Two plastic case parts of a small servo meet in a seam that must keep out track dust and splashes. Design the seal for it.

1. The case's outline at the seam is 39 × 20 mm with 1.3 mm corners.
2. Set in 0.9 mm from that outline, a raised land runs all round, 37.2 × 18.2 mm with 0.4 mm corners. It holds the two faces 0.65 mm apart.
3. The seal lies in this groove, open to the outside, and should end about flush with the case.
4. It must stay on the land by itself while the second part is fitted, and survive being taken off for service.
5. Four small screws in plastic do the clamping, so it must close easily.
6. Grease is present. 50,000 a year.

A round cord closes with little force, which suits small screws in plastic. At 0.8 mm thick it is squeezed to 0.65 mm, or 19%. Its section, 0.50 mm², takes up 86% of the 0.9 × 0.65 mm groove, so it has room to spread and ends about flush with the case.

I mould it as a closed ring in the seam's own rounded rectangle. A plain O-ring would pull thin at these tight corners and bow away from the long sides. There is also no joint to leak.

The ring is 0.15 mm a side too small for the land. Stretching it on, by about 1%, keeps it in place while the case is closed.

Nitrile stands the grease. The mould parts through the middle of the cord, so the flash lies at the inner and outer edges, away from the two faces that seal.

The part in FreeCAD (millimetres):

```python
"""Upper seal."""

import math

import FreeCAD as App
import Part
from FreeCAD import Vector

CASE_L, CASE_W, CASE_R = 39, 20, 1.3  # at the upper seam
LAND_INSET = 0.9  # the land is set in this much a side from the case's outline
SEAL_CORD, SEAL_HUG = 0.8, 0.15  # the seal is moulded this much a side too small for its land; the seam squeezes it 19%, flush with the case


def plan(z, grow=0.0):
    """The case's outline at height z, larger by grow a side than at the upper seam."""
    x, y, r = CASE_L / 2 + grow, CASE_W / 2 + grow, CASE_R + grow
    m = r * (1 - math.sqrt(0.5))
    return Part.Wire([
        Part.LineSegment(Vector(-x + r, -y, z), Vector(x - r, -y, z)).toShape(),
        Part.Arc(Vector(x - r, -y, z), Vector(x - m, -y + m, z), Vector(x, -y + r, z)).toShape(),
        Part.LineSegment(Vector(x, -y + r, z), Vector(x, y - r, z)).toShape(),
        Part.Arc(Vector(x, y - r, z), Vector(x - m, y - m, z), Vector(x - r, y, z)).toShape(),
        Part.LineSegment(Vector(x - r, y, z), Vector(-x + r, y, z)).toShape(),
        Part.Arc(Vector(-x + r, y, z), Vector(-x + m, y - m, z), Vector(-x, y - r, z)).toShape(),
        Part.LineSegment(Vector(-x, y - r, z), Vector(-x, -y + r, z)).toShape(),
        Part.Arc(Vector(-x, -y + r, z), Vector(-x + m, -y + m, z), Vector(-x + r, -y, z)).toShape(),
    ])


grow = 0

path = plan(0, grow - LAND_INSET + SEAL_CORD / 2 - SEAL_HUG)
start = path.Edges[0]
cord = Part.Wire(Part.makeCircle(
    SEAL_CORD / 2,
    start.valueAt(start.FirstParameter),
    start.tangentAt(start.FirstParameter),
))

result = path.makePipeShell([cord], True, False)
Part.show(result)
```
